A toy car's nose rides on a small hard roller, and this piece carries it in the lower shell. Origin: the roller's centre, 6.3 mm above the floor; z up, y along the pin, nose toward -x.

- Roller: 12.6 across, 3 wide, free to turn on a steel pin 1.5 x 6 mm.
- The pin must not come out, and its end must not show on the car's left (-y).
- Shell: a well 7.4 wide with a roof of radius 6.8. Above it is a socket 4.1 x 5.9 mm, centred at x = -0.9, with its end face at z = 11. The shell curves up at the nose, so the well's sides cover only the upper rear 0.5 mm of a 1.5 mm pin's end.
- A 1.7 mm screw comes down through that face at x = -0.9 and reaches z = 7.2.
- Load: 16 N upward when a cat stands on the car, plus side forces as the roller skids in turns.
- Keep 2 mm off the floor. Hair and dust are normal.
- 200,000 a year.

The load pushes upward, so the fork's head should bear on the socket's end and the screw should only hold it there. The head is 4 x 5.8 mm at the top, about 0.8 MPa under 16 N. The screw reaches 3.8 mm into it and ends 0.9 mm above the roller.

I mould it in ABS. Two round cheeks of 4 mm radius clear the floor by 2.3 mm. The gap between them is about 3.4 mm at the pin, so the 3 mm roller has 0.2 mm on each side.

The pin's hole is 1.48 mm for a press fit. It is blind on the left, with 0.7 mm of wall, and open on the right, where the well's side keeps the pin from leaving. That side overlaps the pin's end by only 0.5 mm, less the pin's chamfer, which is enough to stop it should the press fit slacken. One slide forms it. On the left, where the ABS holds it over only 1.1 mm, the pin bears with 8/(1.5 x 1.1) = 5 MPa.

Beside the roller the legs' edges lean by 3 degrees, because the mould's halves shut against each other there.

CAD program (build123d, mm):

```python
"""Roller fork."""

import math
from build123d import *

DRAFT, SHUT_DRAFT = 0.6, 3  # the second where a mould's halves shut on each other
LEAD_IN = 0.3
PILOT_D = 1.35
ROLLER_R = 6.3
CHEEK_R, CHEEK_IN, CHEEK_OUT = 4, 1.7, 3.5
ROLLER_PIN_D = 1.5
LEG_X, LEG_L, LEG_OUT, FORK_H, WELL_GAP = -0.9, 4, 2.9, 11, 0.5
FORK_GAP_Z = ROLLER_R + WELL_GAP


def lean(height, angle=DRAFT):
    return abs(height) * math.tan(math.radians(angle))


def level(z, way=1):
    """A sketch plane at height z that looks up or down."""
    return Plane((0, 0, z), (1, 0, 0), (0, 0, way))


def post(x, y, d, root, tip, mode=Mode.ADD, angle=DRAFT):
    """A drafted boss or cored hole along z, d across at its tip."""
    radii = (d / 2 + lean(tip - root, angle), d / 2)
    with Locations((x, y, (root + tip) / 2)):
        Cone(*(radii if tip > root else radii[::-1]), abs(tip - root), mode=mode)


def bore(x, y, d, mouth, end, lead_in=0.0):
    """A plain hole along z, with a chamfer at its mouth."""
    with Locations((x, y, (mouth + end) / 2)):
        Cylinder(d / 2, abs(end - mouth), mode=Mode.SUBTRACT)
    if lead_in:
        post(x, y, d, mouth, mouth + math.copysign(lead_in, end - mouth), Mode.SUBTRACT, 45)


def rib(x0, x1, y0, y1, root, tip, mode=Mode.ADD, angle=DRAFT, r=0.0):
    """A drafted rib or slot along z, with these sizes and corners of radius r at its tip."""
    way, more = math.copysign(1, tip - root), 2 * lean(tip - root, angle)
    with BuildSketch(level(root, way)) as foot:
        with Locations(((x0 + x1) / 2, way * (y0 + y1) / 2)):
            Rectangle(abs(x1 - x0) + more, abs(y1 - y0) + more)
        if r:
            fillet(foot.vertices(), r + more / 2)
    extrude(foot.sketch, abs(tip - root), taper=angle, mode=mode)


def leg_outline():
    """The fork's leg from the side: beside the roller its edges lean enough for the mould's halves to shut there."""
    knee = LEG_L / 2 + lean(FORK_H - FORK_GAP_Z)
    edge = [(knee + lean(FORK_GAP_Z, SHUT_DRAFT), 0), (knee, FORK_GAP_Z), (LEG_L / 2, FORK_H)]
    with BuildSketch(Plane.XZ) as outline:
        with Locations((LEG_X, 0)):
            Polygon(*edge, *[(-x, z) for x, z in edge[::-1]], align=None)
    return outline.sketch


with BuildPart() as leg:
    extrude(leg_outline(), CHEEK_OUT, both=True)
    rib(-ROLLER_R, ROLLER_R, -LEG_OUT, LEG_OUT, 0, FORK_H, Mode.INTERSECT)
with BuildPart() as fork:
    with BuildSketch():
        with BuildLine():
            Polyline((0, CHEEK_OUT), (0, 0), (CHEEK_R, 0), (CHEEK_R, CHEEK_OUT - 1.2))
            Spline((CHEEK_R, CHEEK_OUT - 1.2), (CHEEK_R - 0.9, CHEEK_OUT - 0.35), (0, CHEEK_OUT), tangents=[(0, 1), (-1, 0)])
        make_face()
    revolve(axis=Axis.Y)
    mirror(about=Plane.XZ)
    add(leg.part)
    rib(-ROLLER_R, ROLLER_R, -CHEEK_IN + 0.05, CHEEK_IN - 0.05, -ROLLER_R, FORK_GAP_Z, Mode.SUBTRACT)
    bore(LEG_X, 0, PILOT_D, FORK_H, ROLLER_R, LEAD_IN)
    with BuildSketch(Plane.XZ.offset(CHEEK_OUT - 0.7)):  # the pin's hole: blind on the left, and on the right the wall of the well shuts the pin in
        Circle(ROLLER_PIN_D / 2 - 0.01)
    extrude(amount=-2 * CHEEK_OUT, mode=Mode.SUBTRACT)

result = fork.part
```
